This is the front or rear plank of an outdoor play counter's top, the edge that children lean over and climb on, with up to 670 N at one place. From the middle of the whole top, the next plank ends 76 mm out and the cladding's outer faces lie 153 mm out and 385 mm each way along; pilots for 4 mm screws wait below at 363 mm each way, 88 and 131 mm out, and at mid-length 128 mm out. A long rail supports it from 99 to 141 mm out, and cross rails support its inner part at both ends and mid-length, all 12 mm below the finished surface; seams must let the wood swell but stay under 4 mm, and two planks a counter make 400 a year.

Swelling comes first: 75 mm of pine grows about 1.5 mm from 12 to 20% moisture. A 75 mm plank, flush with the cladding outside, leaves a 2 mm seam inside. It is 770 mm long and 12 mm thick.

The long rail carries most of its width, so a person at the rim hardly bends it. The inner 21 mm overhangs that rail between the cross rails. A heel wholly on this strip bends the wood across its grain, and that is the case to test.

Hands and arms rest on the rim. The router therefore rounds the upper edge by 2 mm all round and the two outer corners by 3 mm. Five 4.5 mm holes have 9 mm countersinks that sink the heads 0.5 mm.

The plank is sawn from planed board with eased lower edges, routed from its upper face and varnished.

The model, in CadQuery:

```python
"""Outer top plank.

The origin is the middle of the plank's upper face, 115.5 mm out from the middle of the whole top; +Y points outward.
"""

import cadquery as cq

WIDTH = 770
BOARD_T, BOARD_W, BOARD_R = 12, 92, 2  # planed board with eased edges
TOP_W = 75  # the narrower planed board of the top
SEAM = 2  # room for each board to swell, half on each side
TOP_CORNER_R = 3
PITCH, TOP_PITCH = BOARD_W + SEAM, TOP_W + SEAM
INNER_D = 3 * PITCH
DEPTH = INNER_D + 2 * BOARD_T
OUTER_TOP_Y = 1.5 * TOP_PITCH
SCREW_D = 4
CLEAR_D = 4.5
SINK = 0.5  # heads lie so far below the face
SINK_D = 2 * (SCREW_D + SINK)
TOP_INSET = 22  # from the rim of the top
NEAR_EDGE = 10  # an outer top plank's inner screws keep clear of the rail's end
TOP_SCREW_X, TOP_SCREW_Y = WIDTH / 2 - TOP_INSET, DEPTH / 2 - TOP_INSET
MIDDLE_SCREW_Y = 128  # down into a long rail
BOTH = (-1, 1)
OUTER_TOP_SCREWS = [(s * TOP_SCREW_X, y) for s in BOTH for y in (NEAR_EDGE - TOP_W / 2, TOP_SCREW_Y - OUTER_TOP_Y)]
OUTER_TOP_SCREWS += [(0, MIDDLE_SCREW_Y - OUTER_TOP_Y)]

# the stock's eased lower edges
stock = (
    cq.Workplane("YZ")
    .rect(TOP_W, 2 * BOARD_T)
    .extrude(WIDTH, both=True)
    .edges("|X")
    .fillet(BOARD_R)
)

result = (
    cq.Workplane("XY")
    .rect(WIDTH, TOP_W)
    .extrude(-BOARD_T)
    .edges("|Z and >Y")
    .fillet(TOP_CORNER_R)
    .faces(">Z")
    .edges()
    .fillet(BOARD_R)
    .intersect(stock)
    .faces(">Z")
    .workplane(origin=(0, 0, 0))
    .pushPoints(OUTER_TOP_SCREWS)
    .cskHole(CLEAR_D, SINK_D, 90)
)
```
